- What it does: forms the bearing housing of a robot's suspension rocker, which swings 5 degrees each way on a fixed 16 mm pin.
- Datum: the frame wall against which the pin's inner end stands. Distances run outward along the pin.
- Rocker plate: steel, 8 mm thick, inner face at 33 mm, with a 28.2 mm hole. It must be square to the pin and can't slide inward.
- Bushes: one pressed in at each end, 18.05 mm outside, 16 mm deep, with a flange 1 mm thick and 24 mm across.
- Outer stop: a collar's face at 113 mm. The rocker needs 0.4 mm of end play.
- Load: 900 N across the pin, acting 75 mm from the wall.
- Indoor use; 200 a year.

The length follows from the gap: 113 less two 1 mm flanges and 0.4 mm of play leaves 110.6 mm. The part is round and joins a steel plate, so it is turned from S235, which welds well.

A shoulder of 32 mm runs for the first 31.8 mm. The plate slides over the 28 mm length and stops against it, which sets both position and squareness before welding.

The bush centres are 94.6 mm apart, and the outer one takes 900 × 65.8 / 94.6 = 626 N. On 16 × 16 mm that is 2.4 MPa. The tube bends most just outside the plate: 626 × 62.8 / 1,787 mm³ = 22 MPa, so a 5 mm wall has ample reserve for the weld.

The 18 mm bore goes right through and is reamed after welding, so that heat can't leave the two bushes out of line. Chamfers at both ends lead them in.

CAD program (CadQuery, mm):

```python
"""Pivot tube. z runs outward along the pin from the tube's inner end, which lies 1.2 mm from the frame wall: a flange and half the end play.
TUB_X (the wall) and ARM_X (the middle of the rocker plate's thickness) are measured from the robot's middle."""

import cadquery as cq

TUB_X = 125
ARM_X = 162
ARM_T = 8
PIN_L = 117
PIN_SOCKET = 4
BUSH_D = 18
BUSH_FLANGE = 1
TUBE_D, TUBE_SHOULDER_D, TUBE_PLAY = 28, 32, 0.4
TUBE_X, TUBE_L = TUB_X + BUSH_FLANGE + TUBE_PLAY / 2, PIN_L - PIN_SOCKET - 2 * BUSH_FLANGE - TUBE_PLAY

TUBE_STEP = ARM_X - ARM_T / 2 - TUBE_X  # the arm stops on this shoulder

tube = (
    cq.Workplane("XY")
    .circle(TUBE_SHOULDER_D / 2)
    .extrude(TUBE_STEP)
    .faces(">Z")
    .workplane()
    .circle(TUBE_D / 2)
    .extrude(TUBE_L - TUBE_STEP)
    .faces(">Z")
    .edges()
    .chamfer(1)
    .faces(">Z")
    .workplane()
    .hole(BUSH_D)
)
tube = tube.faces("<Z").edges().chamfer(0.5)
tube = tube.faces(">Z").edges(cq.selectors.RadiusNthSelector(0)).chamfer(0.5)

result = tube
```
